- Datum: joint face; x from the middle, y up from the body's base. The body's end is 80 x 46 mm, and its base bolts to a machine.
- Job: close one end of a twin air cylinder at 0.6 MPa and bring in its air. Each port feeds the bore and the passage on its own side.
- Bores: 25 mm at (±20, 22). Passages: 4 mm at (±32.5, 37.5).
- Shock absorbers: M14 x 1.5 at (±19, 22), their noses at the joint face, pushing outward with up to 589 N. On each, a nut presses a 24 mm sealing washer against the cover's outside, which seals the thread.
- Fittings: R 1/8 from outside at (±31.5, 37.5); M5 from each side at y 37.5, 5.5 mm from the joint.
- Gasket: squeezed to 1.2 mm; 15 mm radius round bores, 5.8 mm round passages.
- Body's M6 threads: (±14, 38.8), (±32, 7.2). Its 3 mm pins, 4 mm proud: (±24.5, 4).
- Switches, 4 mm round, slide in past the sides at (±37.5, 14.5) and (±37.5, 29.5).
- Indoors, oil mist; 10,000 a year.

The air has to get round two absorbers and out to the corners. Drilling those ways would need cross holes and plugs, so I cast them. At 10,000 a year A380 die casting pays for its die.

Each absorber screws through a 19 mm boss that starts 1.5 mm behind the joint. With a 15.5 mm cover that gives 14 mm of thread, one diameter, for the 589 N. A ring-shaped chamber, 24 mm outside and 6.5 mm deep, surrounds the boss. A 4 mm channel leads from it to the passage, and the R 1/8 and M5 holes break into that channel.

The outside has 1 degree of draft and the cores 2.5. Pockets up to 12 mm deep lighten the rest. The outline lies 0.3 mm inside the body's, and the pins hold it there, so the cover never touches the machine. Notches let the switches pass. Joint face and threads are machined, then the cover is nickel plated.

The model, in FreeCAD:

```python
"""Port cover."""

import math

import FreeCAD as App
import Part
from FreeCAD import Vector

WIDTH = 80
HEIGHT = 46
COVER_T = 15.5
BORE_X = 20
BORE_Z = 22
GALLERY_X = 32.5
GALLERY_Z = 37.5
GROOVE_X = 37.5
GROOVE_ZS = (14.5, 29.5)
EDGE, TAP_SINK = 0.3, 0.2  # broken edges, and the countersink where a gasket lies close
PITCH = {2: 0.4, 4: 0.7, 5: 0.8, 6: 1, 8: 1.25, 12: 1.75, 14: 1.5}
TAP_DRILL = {2: 1.6, 4: 3.3, 5: 4.2, 6: 5, 8: 6.8, 14: 12.5}
DRILL_POINT = 140
TAP_LEAD, TAP_ROOM = 1.5, 1.6  # pitches: a bottoming tap goes this far past the full thread, and the drill this far past the tap
COVER_INSET, COVER_CORNER, COVER_EDGE, NOTCH_W = 0.3, 0.7, 0.8, 4.2
DRAFT, CORE_DRAFT = 1, 2.5
COVER_SCREWS = [Vector(side * x, z, 0) for x, z in ((14, 38.8), (32, 7.2)) for side in (-1, 1)]
COVER_HOLE_D, COVER_CBORE_D, COVER_CBORE_DEPTH = 6.4, 10.6, 6.2
COVER_PIN_X, COVER_PIN_Z, COVER_PIN_HOLE_D, COVER_PIN_DEPTH = 24.5, 4, 3.1, 4.8  # two pins in each end of the body keep the cover clear of the mounting face
CORE_DEPTH, SMALL_CORE_DEPTH, CORE_FILLET, POCKET_CORNER = 12, 9.5, 0.8, 1.8  # lightening pockets
PORT_POCKETS = [[(21, 2.8), (21, 7.4), (11.7, 7.4), (3.2, 15.5), (3.2, 19.8)], [(3.2, 24.2), (3.2, 28.5), (6.5, 32.5), (6.5, 43)]]  # the right half of each outline
PORT_TOP_POCKET = (23, 41.3)
SIDE_POCKET_X = 36.4
SIDE_POCKET_L = 7
SMALL_POCKET_W = 3.6
PORT_X, PORT_Z, PORT_CSK_D = 31.5, 37.5, 11.8
PORT_D, PORT_PITCH, PORT_DRILL, PORT_DEPTH = 9.728, 0.907, 8.6, 8.5  # ISO 7-1 Rp 1/8, the parallel thread for the same R 1/8 fittings as the tapered Rc 1/8
SIDE_PORT, SIDE_PORT_AT, SIDE_THREAD_DEPTH, SIDE_SEAT_D, SIDE_SEAT_X = 5, COVER_T - 10, 5, 8.5, 39.4
CHAMBER_D, CHAMBER_DEPTH, CHANNEL_W, CHANNEL_DEPTH = 24, 6.5, 4, 7
BOSS_D, BOSS_AT = 19, 1.5  # a boss in each chamber makes the absorber's thread one diameter long
GASKET_ROOM = 1.2
GASKET_R = 15
GASKET_ARM_R = 6
GASKET_FILLET = 3
GASKET_PLAY = 0.2
ABSORBER_X = 19  # each meets its piston's end a little inward of the middle
ABSORBER_D = 14


def tan(degrees):
    return math.tan(math.radians(degrees))


def both(x, y):
    """A place and its mirror image across x = 0."""
    return [Vector(-x, y, 0), Vector(x, y, 0)]


BORES, GALLERIES, PORTS = both(BORE_X, BORE_Z), both(GALLERY_X, GALLERY_Z), both(PORT_X, PORT_Z)
ABSORBERS, COVER_PINS = both(ABSORBER_X, BORE_Z), both(COVER_PIN_X, COVER_PIN_Z)


def turned(profile):
    """The solid that a list of (radius, z) sweeps about z."""
    points = [Vector(r, 0, z) for r, z in profile]
    face = Part.Face(Part.makePolygon(points + points[:1]))
    return face.revolve(Vector(0, 0, 0), Vector(0, 0, 1), 360)


def blind_hole(d, depth, drill, drill_depth, mouth):
    """A hole down from z = 0: countersunk to mouth, d wide to depth, and drilled on to a point."""
    sink, point = (mouth - d) / 2, drill / 2 / tan(DRILL_POINT / 2)
    step = [(d / 2, -depth), (drill / 2, -depth)] if d > drill else []
    return turned([(0, 0), (mouth / 2, 0), (d / 2, -sink), *step, (drill / 2, -drill_depth), (0, -drill_depth - point)])


def tap_depth(pitch, depth):
    return depth + TAP_LEAD * pitch


def drill_depth(pitch, depth):
    return tap_depth(pitch, depth) + TAP_ROOM * pitch


def tapped_hole(thread, depth, sink):
    pitch = PITCH[thread]
    return blind_hole(thread, tap_depth(pitch, depth), TAP_DRILL[thread], drill_depth(pitch, depth), thread + 2 * sink)


def slot(a, b, r, z=0.0):
    """The wire at height z that runs r away from the line between a and b."""
    along = (b - a).normalize() * r
    across = Vector(-along.y, along.x, 0)
    a, b = a + Vector(0, 0, z), b + Vector(0, 0, z)
    return Part.Wire([
        Part.LineSegment(a - across, b - across).toShape(),
        Part.Arc(b - across, b + along, b + across).toShape(),
        Part.LineSegment(b + across, a + across).toShape(),
        Part.Arc(a + across, a - along, a - across).toShape(),
    ])


def rounded(points, r, inset=0.0, z=0.0):
    """The wire at height z round a counter-clockwise polygon with corners of radius r, all moved inward by inset."""
    corners = [Vector(x, y, z) for x, y in points]
    arcs = []
    for i, corner in enumerate(corners):
        u = (corner - corners[i - 1]).normalize()
        v = (corners[(i + 1) % len(corners)] - corner).normalize()
        side = 1 if u.cross(v).z > 0 else -1  # -1 where the corner is hollow
        nu, nv = Vector(-u.y, u.x, 0), Vector(-v.y, v.x, 0)
        centre = corner + (nu + nv) * (side * r / (1 + u.dot(v)))
        reach = side * (r - side * inset)
        arcs.append((centre - nu * reach, centre - (nu + nv).normalize() * reach, centre - nv * reach))
    edges = []
    for i, arc in enumerate(arcs):
        edges.append(Part.Arc(*arc).toShape())
        edges.append(Part.LineSegment(arc[2], arcs[(i + 1) % len(arcs)][0]).toShape())
    return Part.Wire(edges)


def gasket_recess(grow=0.0):
    """Both bores with an arm to each gallery: the recess for the gasket."""
    up = Vector(0, 0, GASKET_ROOM)
    middle = Part.Face(slot(BORES[0], BORES[1], GASKET_R + grow)).extrude(up)
    arms = [Part.Face(slot(bore, gallery, GASKET_ARM_R + grow)).extrude(up) for bore, gallery in zip(BORES, GALLERIES)]
    recess = middle.multiFuse(arms).removeSplitter()
    roots = []
    for e in recess.Edges:
        c = e.CenterOfMass
        on_bore = abs(math.hypot(abs(c.x) - BORE_X, c.y - BORE_Z) - GASKET_R - grow) < 1e-3
        if e.BoundBox.ZLength > GASKET_ROOM / 2 and on_bore and abs(c.x) > BORE_X + 0.1 and c.y > BORE_Z + 0.1:
            roots.append(e)
    return recess.makeFillet(GASKET_FILLET - grow, roots)


def cover_blank():
    """The drafted block, with a notch that lets the switches into each groove, and the cored screw holes."""
    x, low, high = WIDTH / 2 - COVER_INSET, COVER_INSET, HEIGHT - COVER_INSET
    outline = [(-x, low), (x, low), (x, high), (-x, high)]
    corner = COVER_CORNER + COVER_EDGE
    lean = COVER_T * tan(DRAFT)
    blank = Part.makeLoft([rounded(outline, corner), rounded(outline, corner, lean, COVER_T)], True, True)
    half = Vector(WIDTH / 2 - GROOVE_X, 0, 0)
    for z in GROOVE_ZS:
        for at in both(WIDTH / 2, z):
            notch = [slot(at - half, at + half, NOTCH_W / 2), slot(at - half, at + half, NOTCH_W / 2 + lean, COVER_T)]
            blank = blank.cut(Part.makeLoft(notch, True, True))
    blank = blank.makeChamfer(COVER_EDGE, [e for e in blank.Edges if e.BoundBox.ZMin > COVER_T - 0.1])

    seat = COVER_T - COVER_CBORE_DEPTH
    screw_hole = turned([(0, 0), (COVER_HOLE_D / 2, 0), (COVER_HOLE_D / 2 + seat * tan(CORE_DRAFT), seat), (COVER_CBORE_D / 2, seat),
                         (COVER_CBORE_D / 2 + COVER_CBORE_DEPTH * tan(CORE_DRAFT), COVER_T), (0, COVER_T)])
    for at in COVER_SCREWS:
        blank = blank.cut(screw_hole.translated(at))
    return blank


def cover_pin_holes():
    """The holes for the body's two pins, drilled from the joint face."""
    hole = blind_hole(COVER_PIN_HOLE_D, COVER_PIN_DEPTH, COVER_PIN_HOLE_D, COVER_PIN_DEPTH, COVER_PIN_HOLE_D + 2 * EDGE)
    hole.rotate(Vector(0, 0, 0), Vector(1, 0, 0), 180)
    return [hole.translated(at) for at in COVER_PINS]


def round_floor(pocket, depth):
    return pocket.makeFillet(CORE_FILLET, [e for e in pocket.Edges if e.BoundBox.ZMin > depth - 0.1])


def round_core(at, d, depth):
    """A drafted round pocket with a rounded floor, from the joint face into a cover."""
    return round_floor(Part.makeCone(d / 2, d / 2 - depth * tan(CORE_DRAFT), depth, at), depth)


def slot_core(a, b, width, depth):
    """The same with a slot for its outline."""
    wires = [slot(a, b, width / 2), slot(a, b, width / 2 - depth * tan(CORE_DRAFT), depth)]
    return round_floor(Part.makeLoft(wires, True, True), depth)


def polygon_core(points, depth):
    """The same with a polygon for its outline."""
    wires = [rounded(points, POCKET_CORNER), rounded(points, POCKET_CORNER, depth * tan(CORE_DRAFT), depth)]
    return round_floor(Part.makeLoft(wires, True, True), depth)


def port_cover_cores():
    """Each cored room: the air chambers round and over the bosses, their channels, and the lightening pockets."""
    cores = []
    lean = CHAMBER_DEPTH * tan(CORE_DRAFT)
    for at in ABSORBERS:
        chamber = Part.makeCone(CHAMBER_D / 2, CHAMBER_D / 2 - lean, CHAMBER_DEPTH, at)
        boss = Part.makeCone(BOSS_D / 2, BOSS_D / 2 + lean, CHAMBER_DEPTH, at)
        cores.append(round_floor(chamber.cut(boss), CHAMBER_DEPTH))
    for at in ABSORBERS:
        cores.append(round_core(at, (CHAMBER_D + BOSS_D) / 2, BOSS_AT))
    for chamber, gallery in zip(ABSORBERS, GALLERIES):
        inner = chamber + (gallery - chamber).normalize() * (CHAMBER_D / 2)
        cores.append(slot_core(inner, gallery, CHANNEL_W, CHANNEL_DEPTH))
    for half in PORT_POCKETS:
        cores.append(polygon_core(half + [(-x, y) for x, y in half[::-1]], CORE_DEPTH))
    for at in both(*PORT_TOP_POCKET):
        cores.append(round_core(at, SMALL_POCKET_W, SMALL_CORE_DEPTH))
    reach = Vector(0, (SIDE_POCKET_L - SMALL_POCKET_W) / 2, 0)
    for at in both(SIDE_POCKET_X, BORE_Z):
        cores.append(slot_core(at - reach, at + reach, SMALL_POCKET_W, SMALL_CORE_DEPTH))
    return cores


outside = Vector(0, 0, COVER_T)
sides = [App.Placement(Vector(side * SIDE_SEAT_X, PORT_Z, SIDE_PORT_AT), App.Rotation(Vector(0, 1, 0), side * 90)) for side in (-1, 1)]
port = blind_hole(PORT_D, tap_depth(PORT_PITCH, PORT_DEPTH), PORT_DRILL, drill_depth(PORT_PITCH, PORT_DEPTH), PORT_CSK_D)
side_port = tapped_hole(SIDE_PORT, SIDE_THREAD_DEPTH, TAP_SINK)
side_seat = Part.makeCylinder(SIDE_SEAT_D / 2, 1)
absorber_hole = turned([(0, 0), (ABSORBER_D / 2 + EDGE, 0), (ABSORBER_D / 2, -EDGE), (ABSORBER_D / 2, -COVER_T), (0, -COVER_T)])

cuts = port_cover_cores()
cuts.append(gasket_recess(GASKET_PLAY))
cuts += cover_pin_holes()
cuts += [absorber_hole.translated(at + outside) for at in ABSORBERS]
cuts += [port.translated(at + outside) for at in PORTS]
for place in sides:
    cuts.append(side_seat.transformed(place.toMatrix()))
    cuts.append(side_port.transformed(place.toMatrix()))

cover = cover_blank()
for tool in cuts:
    cover = cover.cut(tool)

result = cover.removeSplitter()
Part.show(result)
```
